The flue is the middle length of a lantern's sliding chimney. It carries hot gas upward and ties the lower skirt to the crown.

Take the top face of the spring seat in the skirt as datum. The seat is 0.3 mm sheet with a 40 mm throat. The crown's floor, also 0.3 mm with a 40 mm throat, has its underside 46 mm higher. Each has four slots, 1 mm wide radially and 6 mm long, centred 23.85 mm from the axis at 45, 135, 225 and 315 degrees.

Between them the flue slides through a 48.8 mm hole in the frame, over 21 mm of travel, inside a coil spring of 49 mm bore. The user can pull the crown up with 30 N while the seat is held down. The flue reaches about 200 °C. The crown goes on last, with access only from above. We need 200,000 a year.

This is a thin tube that slides, gets hot and joins a plate at each end. I blank it from 0.3 mm DC01 steel, roll it to 48 mm outside and seam-weld it. That leaves 0.4 mm a side in the frame's hole and 0.5 mm inside the spring. Nickel stands 200 °C, and sliding would scrape paint off.

Four tabs at each end come with the blank, so there are no loose fasteners. Each is about 5 mm wide, passes through its slot and is bent outward over the far side of the plate. The crown's tabs can therefore be closed from above. The tube's own edges rest against the plates and set their 46 mm distance.

Pulled with 30 N, each tab carries 7.5 N. With a lever of 0.5 mm from wall to slot edge, the bending stress is 7.5 × 0.5 / 0.075 = 50 MPa, well below the steel's yield.

CAD program (CadQuery, mm):

```python
"""Flue."""

import cadquery as cq

sheet = 0.3
flue_r = 24
skirt_z = 215
seat_z = 21.5
crown_z = 282.5
flue_z = skirt_z + seat_z
flue_h = crown_z - flue_z
tab_count, tab_angle, tab_reach = 4, 12, 1.7  # clinched outward, next to the wall
tab_start = 180 / tab_count

tab = (
    cq.Workplane("XZ")
    .moveTo(flue_r, 1)
    .lineTo(flue_r, 0)
    .tangentArcPoint((flue_r + sheet, -sheet), relative=False)
    .lineTo(flue_r + tab_reach, -sheet)
    .lineTo(flue_r + tab_reach, -2 * sheet)
    .lineTo(flue_r + sheet, -2 * sheet)
    .tangentArcPoint((flue_r - sheet, 0), relative=False)
    .lineTo(flue_r - sheet, 1)
    .close()
    .revolve(tab_angle, (0, 0), (0, 1))
    .rotate((0, 0, 0), (0, 0, 1), tab_start - tab_angle / 2)
)

flue = tab
for i in range(1, tab_count):
    flue = flue.union(tab.rotate((0, 0, 0), (0, 0, 1), i * 360 / tab_count))
flue = flue.mirror("XY", (0, 0, flue_h / 2), union=True)

wall = cq.Workplane("XY").circle(flue_r).circle(flue_r - sheet).extrude(flue_h)

result = flue.union(wall)
```
